- The part sets the magnetic gap of a three-phase mains choke, and so its inductance: about 1.6 mH a phase, with 50 turns on each limb.
- On one side it meets three limb ends in one plane, each 16 × 32 mm, at 32 mm pitch. On the other it meets a flat steel yoke, 80 mm long and 32 mm high, that spans all three.
- Measured from the limb ends, the coils' bobbins stop 0.4 mm short, so nothing stands between the limbs in the plane of the gap.
- The field in the gap alternates at 50 or 60 Hz and peaks at 1.2 T. It pulls the yoke against each limb with up to 290 N.
- The finished choke is cast in resin and runs warm.
- 20,000 are needed a year.

Thickness is the size that matters here. For 1.6 mH the gap must be µ0 × 50² × 512 mm² / 1.6 mH = 1.0 mm, so the sheet is 1 mm thick.

The material must be neither magnetic nor conducting: steel would close the gap, and a brass or aluminium shim would heat up with eddy currents in the alternating field. Pressboard is neither, and it is cheap. The pull presses on it with only 290 N / 512 mm² = 0.57 MPa.

One rectangle of 32 × 80 mm covers all three limb ends. Three small pieces would do the same magnetically, but the fitter would have to place and hold each one. Since the bobbins stop short of the gap, the sheet can run straight across. It is die cut from flat board, with corners of 1 mm radius.

The part in CadQuery (millimetres):

```python
"""Gap spacer."""

import cadquery as cq

LIMB = 16
STACK = 32
AIR_GAP = 1
CORE_SIZE = 5 * LIMB

result = (
    cq.Workplane("XY")
    .rect(STACK, CORE_SIZE)
    .extrude(AIR_GAP)
    .edges("|Z")
    .fillet(1)
)
```
